This part closes the filling mouth of a spray tank, and the operator opens it with wet gloves several times an hour.

Measure from the neck's sealing end, downwards. The neck has an M60 x 3 external thread over the first 12 mm, below it a relief of 56 mm diameter, and a 70 mm flange whose top is at 16.5 mm. Between neck and cap lies a flat gasket, 60 mm outside, 48 mm inside and 2 mm thick, which seals at 1.6 mm.

The cap also carries a bought air inlet valve in its centre. The valve has an M12 x 1.5 thread, 6 mm long, and a 17 mm head that seals on a flat outer face. The liquid is water-based crop spray. The neck is polyethylene, and the thread must not seize on it. We need 200 a year.

Acetal runs freely on polyethylene, stands up to water-based sprays and turns cleanly, so the cap is turned from bar.

Its floor is 6 mm thick to give the valve's M12 x 1.5 thread its full length, and its top is flat around the hole for the valve's head. The cap is 22 mm high. When shut, its rim stops 2.1 mm above the neck's flange, so the gasket meets the neck before the rim can touch.

Inside, a relief of 60.6 mm diameter and 4.5 mm depth lets the M60 x 3 thread run out and gives the gasket its seat. For grip there are twelve flutes, 1.6 mm deep, in the 68 mm outside. At their deepest they leave 2.1 mm of wall over the relief. They stop 6 mm short of the mouth, so the rim stays a full ring. A 5 mm chamfer breaks the top edge.

The model, in CadQuery:

```python
"""Filler cap."""

import cadquery as cq

NECK_D = 60
CAP_RELIEF = (4.5, 0.3)  # width, and depth beyond the thread
FILLER_CAP = (68, 22, 6, 5)
FLUTES, FLUTE_D, FLUTE_DEPTH, FLUTE_RIM = 12, 10, 1.6, 6
VENT_THREAD = (12, 1.5)


def screw_cap(size, thread):
    """A fluted cap that opens toward -z, with the inside of its floor on z = 0."""
    d, height, floor, edge = size
    mouth, room = floor - height, thread / 2 + CAP_RELIEF[1]
    return (
        cq.Workplane("XZ")
        .polyline([
            (0, 0),
            (room, 0),
            (room, -CAP_RELIEF[0]),
            (thread / 2, -CAP_RELIEF[0]),
            (thread / 2, mouth),
            (d / 2, mouth),
            (d / 2, floor - edge),
            (d / 2 - edge, floor),
            (0, floor),
        ])
        .close()
        .revolve(360, (0, 0), (0, 1))
        .faces(">Z")
        .workplane(origin=(0, 0, 0))
        .polarArray((d + FLUTE_D) / 2 - FLUTE_DEPTH, 0, 360, FLUTES)
        .circle(FLUTE_D / 2)
        .cutBlind(-(height - FLUTE_RIM))
    )


result = (
    screw_cap(FILLER_CAP, NECK_D)
    .faces(">Z")
    .workplane(origin=(0, 0, 0))
    .hole(VENT_THREAD[0])
)
```
